Two upright plates on a model excavator's bucket hold the cross pins by which a quick coupler grips it.

- Datum: rear pin; x forward, parallel to the bucket's top, z up.
- Pins: 5.95 mm, at (0, 0) and (42.9, 7.2). They must sit without slop and come out for replacement.
- The bucket's top is 2 mm mild steel at z = -4.5, flat from x = 11.5 to 50.6. The rear pin overhangs its edge.
- The plates' inner faces are 44 mm apart. Screw heads on the coupler reach into that line above z = 13, from x = -7 to 24.
- Pins are retained by washers against the outer faces, 50 mm apart.
- Load: up to 330 N at each pin in each plate, in any direction square to the pin, from a corner tooth.
- Wet sand; 240 a year.

The rear pin decides the section, because it hangs 11.5 mm beyond the bucket's edge. The plate is 7.6 mm high and 3 mm thick there, so 330 N x 11.5 mm gives about 130 MPa. Mild steel yields at 235 and welds to the bucket.

I cut the plate by laser, 3 mm thick, which fits the space between the given faces. Its straight foot is 37.5 mm long, so the weld runs along practically the whole flat top. Around the pins the outline has radii of 5.5 and 6 mm, and between them the upper edge dips in a 27 mm hollow, far below the coupler's screw heads.

Both pins must pass two plates, so I weld the pair first and ream the 6 mm holes in line afterwards. Welding can then pull the plates without jamming the pins.

The part in FreeCAD (millimetres):

```python
"""Bucket lug, drawn flat: x forward, y up (the brief's z), thickness along z. The rear pin, the brief's datum, lies at (16, -37.5)."""

import math
import FreeCAD as App
import Part
from FreeCAD import Vector

PIN = 6
Z = Vector(0, 0, 1)


def polar(r, angle, about=(0, 0)):
    return about[0] + r * math.cos(math.radians(angle)), about[1] + r * math.sin(math.radians(angle))


def bearing_of(a, b):
    return math.degrees(math.atan2(b[1] - a[1], b[0] - a[0]))


def xy(frame, u, v=0):
    p = frame.multVec(Vector(u, v, 0))
    return p.x, p.y


TOOL_PINS, TOOL_PITCH = App.Placement(Vector(16, -37.5, 0), App.Rotation(Z, 9.5)), 43.5
BUCKET_T = 2
LUG_T = 3
BUCKET_SHELL = [(27.5, -43)]


def joined(stops):
    edges = []
    for k, (start, middle, end) in enumerate(stops):
        if middle is not None:
            edges.append(Part.Arc(start, middle, end).toShape())
        following = stops[(k + 1) % len(stops)][0]
        if (following - end).Length > 1e-5:
            edges.append(Part.makeLine(end, following))
    return Part.Wire(edges)


def band(circles):
    """A face drawn anticlockwise round circles (x, y, r): a negative r is a hollow, 0 a corner."""
    normals = []
    for a, b in zip(circles, [*circles[1:], circles[0]]):
        normals.append(bearing_of(a, b) - math.degrees(math.acos((a[2] - b[2]) / math.dist(a[:2], b[:2]))))
    stops = []
    for (x, y, r), came, goes in zip(circles, [normals[-1], *normals], normals):
        turn = (goes - came) % 360 if r >= 0 else -((came - goes) % 360)
        start, middle, end = (Vector(*polar(r, came + turn * f, (x, y)), 0) for f in (0, 0.5, 1))
        stops.append((start, middle if r else None, end))
    return Part.Face(joined(stops))


def reamed(d, places, depth):
    return [Part.makeCylinder(d / 2, depth, Vector(*p, 0)) for p in places]


top = BUCKET_SHELL[0][1] + BUCKET_T / 2
lug = band([(*xy(TOOL_PINS, 0), 5.5), (BUCKET_SHELL[0][0], top, 0), (65, top, 0), (*xy(TOOL_PINS, TOOL_PITCH), 6), (33, -8, -27)]).extrude(Z * LUG_T)
lug = lug.cut(reamed(PIN, [xy(TOOL_PINS, u) for u in (0, TOOL_PITCH)], LUG_T))

result = lug
Part.show(result)
```
